Two of these bushes guide the upper ends of gear shafts in a small servo, so 20,000 are needed a year. Each is held in a 3.3 mm hole, 2.05 mm deep, in a glass-filled nylon cover. Taking the bush's lower face as datum, the hole begins 0.15 mm above it, and the gear's plain end ring runs up to 0.09 mm below it and may touch. A ground, hardened pin of 1.985 mm enters to 2.0 mm above the datum; it has a 0.1 mm fillet at its root and a 0.25 mm chamfer at its end. The heavier loaded pin presses sideways with 95 N at stall. The other turns at up to 2,730 rpm under less load, in grease.

Nylon alone would wear and let the gear centres wander, so the pin gets a metal bearing. Phosphor bronze suits a hardened pin in grease, and the bush is turned from rod and reamed.

The bore is 2.0 mm, which leaves 0.015 mm of play. About 1.6 mm of plain pin bears in it, so 95 N gives 95 / (2 x 1.6) = 30 MPa, and it acts only at stall. The mouth is opened by 0.12 mm a side: that clears the pin's 0.1 mm fillet and guides the pin in when the cover is lowered blind.

The outside is 3.32 mm, 0.02 mm over its hole, with a 0.2 mm chamfer at the back to start the press. At 2.2 mm long the bush fills its hole and stands 0.15 mm proud, so the gear's end touches bronze and never the cover.

CAD program (CadQuery, mm):

```python
"""Pin bush."""

import cadquery as cq

LEAD_IN = 0.2
PIN_HOLE = 2.0
BUSH_MOUTH = 0.12
BUSH_D = 3.3
BUSH_LENGTH = 2.2
BUSH_PRESS = 0.02

result = (
    cq.Workplane("XY")
    .circle((BUSH_D + BUSH_PRESS) / 2)
    .extrude(BUSH_LENGTH)
    .faces(">Z")
    .edges()
    .chamfer(LEAD_IN)
    .faces("<Z")
    .workplane()
    .cskHole(PIN_HOLE, PIN_HOLE + 2 * BUSH_MOUTH, 90)
)
```
